A round cable cap sits on a machined neck at a robot's elbow, and the joint between them must keep out splash and dust. A conduit enters through the side of this joint.

Origin at the neck's centre, in mm, with the conduit coming in from -y. The neck is 137 in diameter with a 92 opening. M5 screws pass at (±44, ±32). The conduit's rubber grommet stands across the joint, 36 wide, from y = -63 to -53, and seals that place itself. Behind it a plastic holder, screwed to the neck, fills x = ±27 from y = -51 to -32.

The neck's face and the cap's are flat, apart from the grommet's notch. Expect oil mist. Make it for 400 robots a year, one each.

The grommet and the holder both stand through the joint plane, so a closed ring won't fit. I make a ring that is open toward the conduit.

It is 135 mm outside, 1 mm inside the neck's edge, and 94 mm inside, just clear of the opening. The gap is 36 mm wide, so the two ends meet the grommet's sides, where a leak would start. Further in, the cut widens to 58 mm and begins at y = -52, which leaves 2 mm beside the holder and 1 mm in front of it.

The 5.5 mm holes have more than 4 mm of rubber all round. The sheet is 1 mm nitrile for the oil mist, squeezed to 0.8 mm. A steel-rule die cuts the whole outline at once, gap included.

CAD program (FreeCAD, mm):

```python
"""Cap gasket. Open where the conduit's grommet and its holder stand."""

import FreeCAD as App
import Part
from FreeCAD import Vector

GASKET = 1
CLEAR = {2.5: 2.9, 3: 3.4, 4: 4.5, 5: 5.5, 6: 6.6, 8: 9, 10: 11, 12: 13.5, 16: 17.5}
Z = Vector(0, 0, 1)


def corners(x, y):
    return [(x, y), (-x, y), (-x, -y), (x, -y)]


GROMMET = (36, 10)
HOLDER_T = 9
CAP_HOLDER = Vector(0, -46.5, 0)
CAP_HOLDER_HOLES = [(-5, -22), (-5, 22)]
CAP_R = 68
CAP_OPENING = 92
CAP_HOLES = corners(44, 32)


def oblong(x0, x1, y0, y1, r, thickness=GASKET):
    box = Part.makeBox(x1 - x0, y1 - y0, thickness, Vector(x0, y0, 0))
    return box.makeFillet(r, [e for e in box.Edges if e.BoundBox.ZLength > thickness / 2])


def gasket(rim, hollow, points, screw, thickness=GASKET):
    """A flat gasket between rim and hollow, with an eye at each screw."""
    eyes = [Part.makeCylinder(CLEAR[screw] / 2 + 4, thickness, Vector(x, y, 0)) for x, y in points]
    holes = [Part.makeCylinder(CLEAR[screw] / 2, thickness, Vector(x, y, 0)) for x, y in points]
    window = hollow.cut(eyes)
    return rim.cut(window).cut(holes).removeSplitter()


def disc(d, thickness=GASKET):
    # The seam lies at -y, where the gasket is open
    return Part.makeCylinder(d / 2, thickness).rotated(Vector(0, 0, 0), Z, -90)


holder = oblong(-CAP_HOLDER_HOLES[1][1] - 7, CAP_HOLDER_HOLES[1][1] + 7, CAP_HOLDER.y - HOLDER_T / 2 - 1, 0, 5)
grommet = oblong(-GROMMET[0] / 2, GROMMET[0] / 2, -100, 0, 5)
hollow = disc(CAP_OPENING + 2).multiFuse([grommet, holder]).removeSplitter()

result = gasket(disc(2 * CAP_R - 1), hollow, CAP_HOLES, 5)
Part.show(result)
```
